- Slow-speed gear of a shifting gearbox. It runs free on the axle until a sliding dog ties it to it.
- Mates with a 15-tooth pinion: module 1.25, 20 degrees, profile shift +0.3, 14 mm wide, at 52.5 mm centres. Ratio 4.6:1.
- Runs on a flanged bearing, 28 mm outside, 5.5 mm long below its flange. A snap ring about 20 mm across sits on the axle directly behind the bearing.
- Dog: three teeth on a 19.5 mm radius, 6 mm wide and 3.5 mm high, each 20 degrees long between the centres of its round ends. Its face stands 11.15 mm from the flange's back.
- It engages while turning, with the motors cut.
- Torque: 96 N m if a wheel jams.
- Open, greased; 4 a year.

The ratio asks for 69 teeth. The pinion's shift of +0.3 needs -0.3 here to keep the 52.5 mm centres.

A jammed wheel loads the teeth with 96/0.0431 = 2,230 N. On an 11 mm face that is 2,230/(11 x 1.25 x 0.43) = about 380 MPa at the root. That rules out aluminium, and the dog would also batter a soft face. So it is 16MnCr5, turned, milled, hobbed and case hardened, with the bearing seat ground afterwards to remove distortion.

The width of 11 mm leaves 0.15 mm to the dog. The bore goes right through at the seat's diameter, so the snap ring has room behind the bearing.

Three pockets, 4 mm deep and 6.6 mm wide, take the dog's teeth. They are 30 degrees long between end centres, 10 more than the teeth, so that the dog has time to drop in while the gear turns past. The price is some lost motion on reversing.

CAD program (FreeCAD, mm):

```python
"""Low gear."""

import math
import FreeCAD as App
import Part
from FreeCAD import Vector

RIGHT, LEFT = -1, 1
LEAD_IN = 0.5
HEX_ROUND = 15
PRESS = 0.01
BIG_BEARING = (HEX_ROUND, 28, 7, 30.5, 19.2)  # F6902
BIG_SEAT = BIG_BEARING[1] - PRESS
MODULE, BACKLASH, SHIFT = 1.25, 0.1, 0.3
LOW_TEETH = (15, 69)
GEAR_W = 11
DOG_TEETH = 3
DOG_R = 19.5
POCKET_W = 6.6
POCKET_H = 4
POCKET_ARC = 30


def polar(radius, angle):
    return Vector(radius * math.cos(math.radians(angle)), radius * math.sin(math.radians(angle)), 0)


def gear_outline(module, teeth, shift=0):
    """Involute teeth of 20 degrees, the first on the x axis."""
    pressure, pitch = math.radians(20), module * teeth / 2
    base, tip, root = pitch * math.cos(pressure), pitch + module * (1 + shift), pitch - module * (1.25 - shift)
    thickness = module * (math.pi / 2 + 2 * shift * math.tan(pressure)) - BACKLASH

    def half_tooth(radius):
        roll = math.acos(min(base / radius, 1))
        return math.degrees(thickness / 2 / pitch + math.tan(pressure) - pressure - math.tan(roll) + roll)

    start = max(base, root)
    flank = (start, (start + tip) / 2, tip)
    edges = []
    for k in range(teeth):
        middle = 360 * k / teeth
        right = [polar(r, middle + RIGHT * half_tooth(r)) for r in flank]
        left = [polar(r, middle + LEFT * half_tooth(r)) for r in reversed(flank)]
        root_right = polar(root, middle + RIGHT * half_tooth(start))
        root_left = polar(root, middle + LEFT * half_tooth(start))
        root_next = polar(root, middle + 360 / teeth - half_tooth(start))
        if start > root:
            edges.append(Part.LineSegment(root_right, right[0]).toShape())
        edges.append(Part.Arc(*right).toShape())
        edges.append(Part.LineSegment(right[-1], left[0]).toShape())
        edges.append(Part.Arc(*left).toShape())
        if start > root:
            edges.append(Part.LineSegment(left[-1], root_left).toShape())
        edges.append(Part.LineSegment(root_left, root_next).toShape())
    return Part.Face(Part.Wire(edges))


def led_in_bore(diameter, depth):
    """A through bore up from z = 0, with a lead-in at its mouth."""
    r = diameter / 2
    mouth = Part.makeCone(r + LEAD_IN, r, LEAD_IN)
    return mouth.fuse(Part.makeCylinder(r, depth - LEAD_IN, Vector(0, 0, LEAD_IN)))


def dog_slots(width, arc):
    slots = []
    inner, outer = DOG_R - width / 2, DOG_R + width / 2
    for k in range(DOG_TEETH):
        middle = 360 * k / DOG_TEETH
        first, last = middle - arc / 2, middle + arc / 2
        first_end = polar(DOG_R, first) + polar(width / 2, first - 90)
        last_end = polar(DOG_R, last) + polar(width / 2, last + 90)
        slots.append(Part.Face(Part.Wire([
            Part.Arc(polar(outer, first), polar(outer, middle), polar(outer, last)).toShape(),
            Part.Arc(polar(outer, last), last_end, polar(inner, last)).toShape(),
            Part.Arc(polar(inner, last), polar(inner, middle), polar(inner, first)).toShape(),
            Part.Arc(polar(inner, first), first_end, polar(outer, first)).toShape(),
        ])))
    return Part.Compound(slots)


teeth = LOW_TEETH[1]
shift = -SHIFT

gear = gear_outline(MODULE, teeth, shift).extrude(Vector(0, 0, GEAR_W))
gear = gear.cut(led_in_bore(BIG_SEAT, GEAR_W))
pockets = dog_slots(POCKET_W, POCKET_ARC).translated(Vector(0, 0, GEAR_W - POCKET_H))
for pocket in pockets.Faces:
    gear = gear.cut(pocket.extrude(Vector(0, 0, POCKET_H)))

result = gear
Part.show(result)
```
